- Passes a finger's push through a panel to a small switch on the circuit board behind it.
- Datum: the panel's back face, z outward.
- Switch plunger: top at z 1.0, its height varies a little; 0.2 travel, 4 N.
- Panel: 2.7 mm hole from z 2.5 to 4.8. Behind the hole is a pocket; in front of it a recess, stepped from 11 wide at the outer face, z 6, through 8.5 to 6 wide at its floor.
- It must stay captive once the board is on, and must not be pressed when the panel lies on a table.
- Outdoors, bare fingers or gloves. Two per unit, 1,000 a year.

A headed pin does the whole job, and it comes off a lathe in one chucking. Brass C360 cuts cleanly and needs no coating.

The stem is 2.4 mm, so it has 0.3 mm of play in the hole and does not bind when pushed off centre. A flange of 4.2 mm cannot pass the 2.7 mm hole and keeps the button in. The flange is 1.15 mm thick: resting on the plunger at z 1.0, it ends at 2.15 and leaves 0.35 mm under the pocket's floor. That gap takes up the spread in switch height, so that a tall switch is not held down.

The button is 4.7 mm long. Its end stands 0.9 mm above the recess floor, where a finger finds it, and 0.3 mm below the outer face. With the panel face down the button slides out by its 0.35 mm and stands 0.05 mm proud; a table pushes it back flush, which still leaves 0.3 mm before it meets the plunger. The 0.2 mm edge break takes off the sharp rim.

The model, in CadQuery:

```python
"""Button. z = 0 is the flange's inner face, which rests on the switch plunger 1.0 outward of the panel's back face; z points outward."""

import cadquery as cq

PANEL_T = 6
BUTTON_D = 2.4
OVAL_WIDTHS, OVAL_STEP = (11, 8.5, 6), 0.4
OVAL_FLOOR = PANEL_T - len(OVAL_WIDTHS) * OVAL_STEP
PANEL_POCKET_DEPTH = 2.5
POST_H = 1.5
BUTTON_PROUD = 0.9
BUTTON_FLANGE_D, BUTTON_PLAY = 4.2, 0.35  # the play takes up the switch's tolerance in height
SWITCH_H = 2.5
BUTTON_Z = SWITCH_H - POST_H
BUTTON_FLANGE_T = PANEL_POCKET_DEPTH - BUTTON_Z - BUTTON_PLAY
BUTTON_L = OVAL_FLOOR + BUTTON_PROUD - BUTTON_Z

result = (
    cq.Workplane("XY")
    .circle(BUTTON_FLANGE_D / 2)
    .extrude(BUTTON_FLANGE_T)
    .union(cq.Workplane("XY").circle(BUTTON_D / 2).extrude(BUTTON_L))
    .faces(">Z")
    .edges()
    .chamfer(0.2)
)
```
